The drone's body is two flat plates, each 2 mm thick, with 42 mm between their inner faces. Every leg is held in a socket under the lower plate. On its own, that thin plate would have to take all of the leg's bending. I want a piece between the plates, above each socket, that brings the upper plate in as well.

The socket has two M3 threads for it, 18 mm apart across the craft, and both plates have matching holes. A 2 g landing with a full tank pushes each foot up with 127 N, 134 mm outboard of the socket.

It sits inside the closed body, where some damp may get in. Keep it light; we need 2,000 a year.

The landing makes a moment of 127 N × 134 mm = 17 N m, across the craft. The piece should be wide in that direction and can be thin in the other.

It is a block of 6061-T6 flat bar, 25 x 6 mm, sawn 42 mm long to fill the gap between the plates. Two 3.4 mm holes run through its full height, 18 mm apart, so that long M3 screws can clamp upper plate, block, lower plate and socket into one stack.

The holes leave a section modulus of about 506 mm³, so the moment stresses it to 34 MPa, far below yield. The screws share the moment as a pair: 17 N m / 18 mm = 0.94 kN each, which M3 stainless screws can bear.

At 6 mm, 1.3 mm of metal remains beside each hole. The bar needs only sawing, drilling from both ends and anodising against damp.

The part in build123d (millimetres):

```python
"""Leg brace. Stands between the plates over a leg socket, and hands the leg's moment to both as shear."""

from build123d import *

CLAMP_H = 42
SOCKET_PITCH = 18
BRACE = (25, 6)
CLEAR = {3: 3.4, 4: 4.5, 5: 5.5}
UP = (Align.CENTER, Align.CENTER, Align.MIN)
CUT = Mode.SUBTRACT


def holes(d, points, low=-50, high=50):
    with Locations(*((x, y, low) for x, y in points)):
        Cylinder(d / 2, high - low, align=UP, mode=CUT)


BRACE_HOLES = [(side * SOCKET_PITCH / 2, 0) for side in (-1, 1)]

with BuildPart() as part:
    Box(*BRACE, CLAMP_H, align=UP)
    holes(CLEAR[3], BRACE_HOLES)

result = part.part
```
